Along the top of each side of a robot's welded steel cabinet frame, a rail joins two posts that stand 479 mm apart; it carries half of a 2.5 kg electronics tray and takes about 0.5 kN end to end when the robot hangs in slings. Measured from the middle of the span and the frame's top edge, its outer face receives M4 screws for the side panel at the middle, 31 mm down, and for the lid 212 mm to either side, 8 mm down, while the tray is screwed down from above at the middle and 188.5 mm toward the rear, 10 mm in from the outer face. The tray's wall stands 21 mm inside that face, the rail's inside cannot be reached once welded, and 400 are needed a year.

Two rows of side screws 23 mm apart set the height. A 30 mm tube under the frame's top edge would end above the lower row, which lies 31 mm down. A 40 x 20 mm tube leaves 5 mm at the nearest edge and fits the 21 mm of room.

The load is light: 0.5 kN on some 220 mm² is about 2 MPa, so a 2 mm wall is ample. It is S235 like the frame, sawn to 479 mm, drilled in a jig and welded between the posts.

A 2 mm wall holds too little M4 thread, and no nut can be held inside. All holes are therefore 6 mm, for rivet nuts set from outside.

The tray needs two holes on top, but there are three, at the middle and 188.5 mm to both sides. Turned end for end, the same rail serves the other side.

CAD program (OpenSCAD, mm):

```openscad
// Top rail.
//
// Drawn from the middle of the tube, 20 under the frame's top edge and 10 in
// from the outer face, which looks toward -y.
//
// The electronics tray hangs on its top. One rail serves both sides.

$fn = 96;
eps = 0.01;

SIDES = [-1, 1];  // right, left
TUBE_R = 3;
RIVET_NUT_D = 6;  // hole for an M4 rivet nut
FRAME_TOP = 790;
SEAM_X = [-121, 398];
POST_W = 40;
POST_D = 20;
FRAME_WALL = 2;
BAY_REAR = SEAM_X[0] + POST_W / 2;
BAY_FRONT = SEAM_X[1] - POST_W / 2;
PANEL_X = (SEAM_X[0] + SEAM_X[1]) / 2;
PANEL_SCREW_Z = 759;
LID_SCREW_Z = 782;
LID_SCREW_X = 212;
SHELF_SCREW_X = -50;

mid = FRAME_TOP - POST_W / 2;

module rounded_rectangle(w, h, r) {
    offset(r = r)
        square([w - 2 * r, h - 2 * r], center = true);
}

module box_tube(w, h, wall) {
    difference() {
        rounded_rectangle(w, h, max(TUBE_R, wall + 1));
        rounded_rectangle(w - 2 * wall, h - 2 * wall, max(TUBE_R - wall, 1));
    }
}

// Through one wall, from the inside up
module rivet_nut_hole() {
    translate([0, 0, -eps])
        cylinder(d = RIVET_NUT_D, h = FRAME_WALL + 2 * eps);
}

module top_rail() {
    difference() {
        rotate([90, 0, 90])
            linear_extrude(BAY_FRONT - BAY_REAR, center = true)
                box_tube(POST_D, POST_W, FRAME_WALL);

        // Panel and lid screws, in the outer face
        for (p = [[0, PANEL_SCREW_Z - mid],
                  for (s = SIDES) [s * LID_SCREW_X, LID_SCREW_Z - mid]])
            translate([p[0], -POST_D / 2 + FRAME_WALL, p[1]])
                rotate([90, 0, 0])
                    rivet_nut_hole();

        // Shelf screws, in the top
        for (k = [-1, 0, 1])
            translate([k * (SHELF_SCREW_X - PANEL_X), 0, POST_W / 2 - FRAME_WALL])
                rivet_nut_hole();
    }
}

top_rail();
```
